At the end of a gantry robot's beam, something has to turn the load down into the leg.

- Datum: the beam's top face and its end face. The beam is a hollow section, 300 mm wide and 400 mm high, with a 10 mm wall.
- The leg below is a hollow section too, 400 mm along the beam by 300 mm across, wall 10 mm. Its joint plate begins 400 mm below the datum, and its near face lines up with the beam's end.
- The part itself may not stand above the beam's top.
- A 20 mm cable passes from the leg into the beam on the centre line, 300 mm below the top, through a bush for a 25 mm hole.
- Load: 11 kN down, and about 6 kNm along the beam at an end stop.
- A thin plate will close any open top. 30 are needed a year.

The simplest way to carry leg walls up to the beam is to go on with the same tube. I stand a 400 mm length of 400 x 300 x 10 section upright on the joint. Its inner face is then 400 high and 300 wide, exactly the beam's end, so the beam welds on all round and is closed at the same time.

The section modulus is about 1500 cm³, so 6 kNm makes only 4 MPa, and S235 is ample. A head built from plates would need four long seams to reach the same box.

The top is sawn at a mitre, level with the beam at the inner face and 200 mm lower at the outer one. The cover plate then slopes from the beam's top down to the outer wall. Its edges are broken 0.4 mm.

One 25 mm hole in the inner wall, 300 mm down, takes the cable's bush.

The model, in build123d:

```python
"""Beam head. z = 0 is the beam's top; x = 0 is the leg's middle, so the beam's end face lies at x = -200."""

from build123d import *

X, Y, Z = Vector(1, 0, 0), Vector(0, 1, 0), Vector(0, 0, 1)
CUT = Mode.SUBTRACT
PLATE = 20  # how deep the cable's hole is cut: right through the 10 mm wall
EDGE_BREAK = 0.4
GLAND = 25
BEAM, HEAD_DROP = (300, 400, 10), 200
LEG = (BEAM[1], BEAM[0], BEAM[2])
TRUNK_Z = -300


def hollow(width, height, wall, at=(0, 0)):
    """A hollow section; those of steel are hot-finished, EN 10210. Its inner corners are drawn sharp"""
    with BuildSketch() as sketch:
        with Locations(at):
            RectangleRounded(width, height, wall)
            Rectangle(width - 2 * wall, height - 2 * wall, mode=CUT)
    return sketch.sketch


def prism(section, axis, start, end, mode=Mode.ADD):
    """Extrudes a section from start to end. It is drawn in (y, z) for X, in (x, z) for Y and in (x, y) for Z."""
    start, end = sorted((start, end))
    plane = Plane.YZ.offset(start) if axis is X else Plane.XZ.offset(-start) if axis is Y else Plane.XY.offset(start)
    extrude(section.moved(Location(plane)), amount=end - start, dir=axis, mode=mode)


def drill(d, depth, way, mouths):
    with Locations(*[Location(Plane(mouth, z_dir=way)) for mouth in mouths]):
        Cylinder(d / 2, depth, align=(Align.CENTER, Align.CENTER, Align.MIN), mode=CUT)


mitre = Plane((0, 0, -HEAD_DROP / 2), z_dir=(HEAD_DROP, 0, LEG[0]))
with BuildPart() as head:
    prism(hollow(*LEG), Z, -BEAM[1], 0)
    split(bisect_by=mitre.offset(-EDGE_BREAK), keep=Keep.BOTTOM)
    extrude(head.faces().filter_by(mitre), amount=EDGE_BREAK, taper=45)  # the mitre's broken edges
    drill(GLAND, PLATE, X, [(-LEG[0] / 2, 0, TRUNK_Z)])

result = head.part
```
